Stiffener for the folded bracket that takes a robot's track tension; two sit in each bracket.

- Bracket: 3 mm mild steel, 48 wide. A foot is screwed down and a wall stands square to it, with an inside bend radius of 3.
- Datum: the corner where the wall's front face and the foot's top face would meet.
- The foot runs forward to x 44. The wall is flat up to z 52.
- A tension screw pushes the wall forward, toward the foot's side, with 850 N at z 26.
- In the way: a nut on the wall at z 26, midway across, and screw heads of 9.5 diameter on the foot at x 14 and 35, each 13 from the middle.
- Outdoors, in mud.
- 160 a year.

If the foot's bend had to hold the wall alone, 850 N at 26 mm would put 22,100 N mm on a section of 48 × 3² / 6 = 72 mm³. That is 307 MPa, and the steel yields at 235. So the corner needs ribs, and as the wall is pushed toward the foot, a flat triangle in compression is enough.

It is laser-cut from the same 3 mm mild steel as the bracket, so that it welds well, and is coated with it.

- It stands 49 high and 39 long. That supports the wall well above the screw and leaves 5 of the foot free for the weld's end.
- The inner corner is cut off by 4, which clears the bend's radius of 3.
- Both tips are 4 wide, as a sharp point would burn away in welding.
- Being flat, it can sit at the bracket's edges, 21 from the middle, clear of nut and screw heads.

The part in build123d (millimetres):

```python
"""Idler gusset. The corner of the bracket's wall and foot, the brief's datum, lies at x 208, z 3 here; y 0 is the middle of the gusset's thickness."""

from build123d import *

half_w = 120
track_x = 154
carrier_t = 5
idler_t = 3
idler_wall = 208
idler_front = 252


def at_y(y):
    """Sketched in x and z; it extrudes toward -y."""
    return Plane.XZ.offset(-y)


class Outline(BaseSketchObject):
    """A polygon; a third number rounds that corner."""

    def __init__(self, *corners, mode=Mode.ADD):
        face = Face(Wire.make_polygon([c[:2] for c in corners]))
        for u, v, r in (c for c in corners if len(c) > 2):
            face = face.fillet_2d(r, [face.vertices().sort_by_distance((u, v, 0))[0]])
        super().__init__(face, mode=mode)


axle_foot = half_w + carrier_t - track_x

t, top, toe = idler_t, -2 * axle_foot - 2 * idler_t, idler_front - 5
with BuildPart() as gusset:
    with BuildSketch(at_y(0)):
        Outline((idler_wall + 4, t), (toe, t), (toe, t + 4), (idler_wall + 4, top), (idler_wall, top), (idler_wall, t + 4))
    extrude(amount=t / 2, both=True)

result = gusset.part
```
